- A pinion on the table bracket of a pillar drill climbs this part to lift the table.
- Datum: its lower end, and the axis of the 180 mm column beside which it stands.
- Below: a ring, with an M8 screw that comes up 15 mm into the part, 99.8 mm from the axis.
- Above: the column's flange at 798 mm, with a groove 8 mm deep, 90.2 to 110.3 mm from the axis.
- Pinion: 14 teeth, module 2.5, 20 degrees, shifted by 0.3, 28 mm wide. Its axis is 125.1 mm from the column's and travels from 90 to 620 mm.
- The bracket passes it with a slot 22.6 mm wide, whose floor is 110 mm from the axis. An M8 screw with a 13 mm head must stop the bracket's top at 752 mm.
- Load: 7.3 kN, where the motor's clutch slips.
- Exposed to coolant and chips; 300 a year.

Everything but the teeth and two holes can come straight from bar. A stock size of C45, 22.2 × 19.05 mm, fits the bracket's slot with 0.2 mm on each side and leaves 0.3 mm to the column, which backs the bar when the pinion pushes it inward.

It is sawn to 804 mm, so the top end stands 6 mm in the flange's groove and keeps 2 mm free above.

The teeth are cut into the outer face. With the whole 7.3 kN at the tip of one tooth, its root sees 6 × 7,300 × 5.6 / (22.2 × 6.1²) = about 297 MPa, just under the 305 at which normalised C45 yields. A 19 mm wide bar would be over.

They run four pitches past each end of the pinion's travel. The rest stays plain, with full section for the M8 thread in the lower end and the stop screw's cross hole at 758.5 mm.

The model, in CadQuery:

```python
"""Lift rack. Its lower end is at z = 0 and its back at x = 0; the column's axis is at x = 90.3."""

from math import pi, radians, tan
import cadquery as cq


def inch(fraction):
    """A stock size of bar or tool."""
    return round(fraction * INCH, 3)


BACKLASH = 0.1
INCH = 25.4
PITCH = {3: 0.5, 4: 0.7, 5: 0.8, 6: 1, 8: 1.25, 10: 1.5, 12: 1.75, 16: 2}
CAP_HEAD = {3: (5.5, 2.5), 4: (7, 3), 5: (8.5, 4), 6: (10, 5), 8: (13, 6), 10: (16, 8), 12: (18, 10), 16: (24, 14)}  # ISO 4762: head, key
DECK_Z = 118
FOOT_H = 217
RING_H = 25
RING_Z = DECK_Z + FOOT_H
TILT_Z = 602
SLEEVE_LOW = -132
BRACKET_TOP = 90
LIFT_TRAVEL = 530
LIFT_DOWN = TILT_Z + SLEEVE_LOW - RING_Z - RING_H
LIFT_UP = LIFT_TRAVEL - LIFT_DOWN
RACK_M = 2.5
RACK_W, RACK_T = inch(7 / 8), inch(3 / 4)
RACK_LOW = RING_Z + RING_H - TILT_Z
RACK_LENGTH = 804
LIFT_Z = -42
LIFT_GAPS = [LIFT_Z - RACK_LOW + k * pi * RACK_M for k in range(-18, 59)]
RACK_SCREW_D, RACK_SCREW_LENGTH, RACK_SCREW_GRIP = 8, 30, 15
RACK_STOP_D = 8
RACK_STOP_Z = BRACKET_TOP + LIFT_UP + CAP_HEAD[RACK_STOP_D][0] / 2 - RACK_LOW


def tapped(d, depth):
    """A blind thread at its major diameter, with the core hole three pitches deeper."""
    core, floor = (d - PITCH[d]) / 2, depth + 3 * PITCH[d]
    return [(0, 0), (d / 2, 0), (d / 2, depth), (core, depth), (core, floor), (0, floor + 0.6 * core)]


def rack_gap(m):
    """One tooth space of a rack: u from the pitch line toward the tips, v along the rack."""
    half, slope = (pi * m / 2 + BACKLASH) / 2, tan(radians(20))
    return [(u * m, side * (half + u * m * slope)) for u, side in ((1, -1), (-1.25, -1), (-1.25, 1), (1, 1))]


# The toothed bar, drawn in x and z
teeth = [(RACK_M - RACK_T - u, z + v) for z in LIFT_GAPS for u, v in rack_gap(RACK_M)]
rack = (
    cq.Workplane("XZ")
    .polyline([(0, 0), (-RACK_T, 0), *teeth, (-RACK_T, RACK_LENGTH), (0, RACK_LENGTH)])
    .close()
    .extrude(RACK_W / 2, both=True)
)

# Thread for the rack screw, in the lower end
thread_depth = RACK_SCREW_LENGTH - RACK_SCREW_GRIP + 2 * PITCH[RACK_SCREW_D]
screw_hole = (
    cq.Workplane("XZ", origin=(-RACK_T / 2, 0, 0))
    .polyline(tapped(RACK_SCREW_D, thread_depth))
    .close()
    .revolve(360, (0, 0, 0), (0, 1, 0))
)

# Hole for the stop screw, through the bar near the top
stop_hole = (
    cq.Workplane("YZ", origin=(0, 0, RACK_STOP_Z))
    .circle(RACK_STOP_D / 2)
    .extrude(-RACK_T)
)

result = rack.cut(screw_hole).cut(stop_hole)
```
